- This disc carries the torque of a robot arm's joint from the gear unit into the next link.
- Datum: joint axis, z = 0 at the mouth of the next link's socket, z toward the gear.
- Next link: socket of 100 mm bore, floor at z = −9, with ten radial M3 screws at z = −4.5, the first at 18°.
- Gear: circular spline 85 mm across, its face at z = 5. Sixteen M4 screws on a 77 mm circle pass through it from this side. The gear unit brings the O-ring that seals this face.
- A shaft seal 22 × 28 × 4 stands here from z = −1 to 3. The gear's rotor shaft turns in it: its nose, 22 mm across, ends at z = 0, and its circlip, 28.9 mm across, starts at z = 4.8. Neither may touch this piece.
- A cable tube, 16 mm across at its end, comes in from the gear's side to z = −9. Its shoulder rests at z = −1. It turns with this piece and must come out for service.
- Load: 150 N m of torque and about 130 N m of tilting moment.
- Grease on the gear's side. Twelve a year.

Everything here is round and has to run true, so the piece is turned from both ends. The back is then milled and drilled, and the rim tapped in a jig.

The torque leaves through ten M3 screws at 50 mm radius: 150 / (0.05 × 10) = 300 N each. The tilting moment pulls along the axis, with up to 2 × 130 / (0.05 × 10) = 520 N on one screw. Together that is √(300² + 520²) = 600 N, or 120 MPa of shear on 5 mm², which a class 8.8 screw bears. Their threads sit in a rim only 6.5 mm thick, which is why I choose 7075-T6. The rim is 99.9 mm across, slides into the socket and stands on its floor.

A web 7.5 mm thick joins rim and hub and takes the gear's sixteen screws. A recess 3 mm deep and 85.02 mm across centres the spline, so the screws only clamp.

The hub, 30 mm across, holds the seal and the cable tube. An M3 set screw locks the tube, and a 3.4 mm hole through the rim lets screw and key reach it. No glue line has to be broken to take flange and gear off.

The part in build123d (millimetres):

```python
"""Large output flange. Its recess centres the circular spline; the gear's screws go in from below."""

import math
from types import SimpleNamespace as Sizes
from build123d import *

CLEAR = {2: 2.4, 2.5: 2.9, 3: 3.4, 4: 4.5, 5: 5.5, 6: 6.6, 8: 9}
RETAINED = 0.021
SPIGOT_PLAY = 0.1  # on the diameter, between the rim and the next link's socket
LEAD = 0.5
LARGE = Sizes(
    name="Large", radius=58, height=69, port=69, blend=6, rim=111.5, cap=21.4, cap_wall=2.5,
    neck=9, band=2, sleeve=(109.6, 117.6), socket=100, cavity=90, floor=58, window=(60, 47.5), passage=(20, 34, 6), screw=(3, 12), radial=(10, 18),
    gear=(110, 34), hat=3.3, roller=(68, 90), gear_screw=(4, 30), gear_circle=102, gear_count=12,
    spline=(64, 85, 10), spline_screw=(4, 25), spline_circle=77, spline_count=16,
    wall=(39, 51), bearing=(25, 37, 7), inner_ring=28.8, seal=(25, 32, 4), nose_seal=(22, 28, 4), clip=(22.9, 1.2, 3),
    stator=(52, 85), stack=(58, 74), winding=5, drum=42, shaft_bore=19, tube=(13, 17), web=-2.5, hub=30,
    plate=(82, 89), plate_seat=100, room=106, post=(3, 18, 12), post_circle=92.6,
    star=(91, 4, 26), solenoid=(16, 11, 10), ring=(96, 101, 104.5), ring_sizes=(44, 34),
    board=103, board_hole=17, notch=38, bend=12, core=2.7, lead=2, rise=(5.4, 48), torque=(110, 150),
)
GEAR_PILOT = 3
TUBE_SCREW = (3, 6)
DOWN = (Align.CENTER, Align.CENTER, Align.MAX)


def sin(degrees):
    return math.sin(math.radians(degrees))


def cos(degrees):
    return math.cos(math.radians(degrees))


def turn(point, degrees):
    """A point of the plane, turned about the origin."""
    return point[0] * cos(degrees) - point[1] * sin(degrees), point[0] * sin(degrees) + point[1] * cos(degrees)


def facing(origin, z):
    return Location(Plane(origin, z_dir=z))


def around(circle, z, angles, flip=False):
    """Places on a bolt circle; angles may be a count."""
    angles = [(k + 0.5) * 360 / angles for k in range(angles)] if isinstance(angles, int) else angles
    return [Pos(*turn((circle / 2, 0), a), z) * Rot(180 * flip, 0, 0) for a in angles]


def radial(radius, z, count, first):
    """Places on a cylinder that look outward."""
    return [Rot(0, 0, first + k * 360 / count) * Pos(radius, 0, z) * Rot(0, 90, 0) for k in range(count)]


def half_section(*corners, plane=Plane.XZ):
    """Corners (diameter, z) or (diameter, z, chamfer) of a turned shape."""
    points, spots = [], [Vector(c[0] / 2, c[1]) for c in corners]
    for k, (corner, spot) in enumerate(zip(corners, spots)):
        near = (spots[k - 1], spots[(k + 1) % len(spots)])
        points += [spot + (n - spot).normalized() * corner[2] for n in near] if len(corner) > 2 else [spot]
    return outline(plane, *[(p.X, p.Y) for p in points])


def outline(plane, *corners, radius=0):
    with BuildSketch(plane) as sketch:
        with BuildLine():
            Polyline(*corners, close=True)
        make_face()
        if radius:
            fillet(sketch.vertices(), radius)
    return sketch.sketch


def drill(places, d, depth):
    with Locations(*places):
        Cylinder(d / 2, depth, align=DOWN, mode=Mode.SUBTRACT)


def tap_spigot(j, count=None):
    drill(radial(j.socket / 2, -j.neck / 2, count or j.radial[0], j.radial[1]), j.screw[0], j.neck)


def spigot(j, short=0):
    """The corners of a spigot, from its bore outward. This one stands on the socket's floor, so short stays 0."""
    bore = 2 * (j.radius - j.band - j.screw[1]) - 1
    return (bore, short - j.neck), (j.socket - SPIGOT_PLAY, short - j.neck, LEAD), (j.socket - SPIGOT_PLAY, 0)


def spline_face(j):
    return j.wall[0] - j.gear[1]


def seal_floor(j):
    """Where the seal on the rotor shaft's nose stands, and the cable tube's shoulder."""
    return spline_face(j) - 2 - j.nose_seal[2]


def tube_seat(j):
    return j.tube[1] - 1


def tube_screw(j, radius):
    """A place on the line of the set screw that holds the cable tube."""
    return facing((radius, 0, (j.web - j.neck) / 2), (1, 0, 0))


j = LARGE

face, pilot, seal, bore = spline_face(j), j.spline[1] + RETAINED, j.nose_seal[1], spigot(j)[0][0]
with BuildPart() as part:
    revolve(half_section(*spigot(j), (j.spline[1] + 7, 0), (j.spline[1] + 7, face + GEAR_PILOT), (pilot, face + GEAR_PILOT, LEAD), (pilot, face), (seal + 6, face), (seal + 6, face - 2),
                         (seal, face - 2, 0.3), (seal, seal_floor(j)), (tube_seat(j), seal_floor(j), 0.3), (tube_seat(j), -j.neck), (j.hub, -j.neck), (j.hub, j.web), (bore, j.web)), Axis.Z)
    tap_spigot(j)
    drill(around(j.spline_circle, face, j.spline_count), CLEAR[j.spline_screw[0]], face - j.web)
    drill([tube_screw(j, j.socket / 2)], CLEAR[TUBE_SCREW[0]], j.neck)  # for the set screw and its key
    drill([tube_screw(j, j.hub / 2)], TUBE_SCREW[0], j.hub / 2)

result = part.part
```
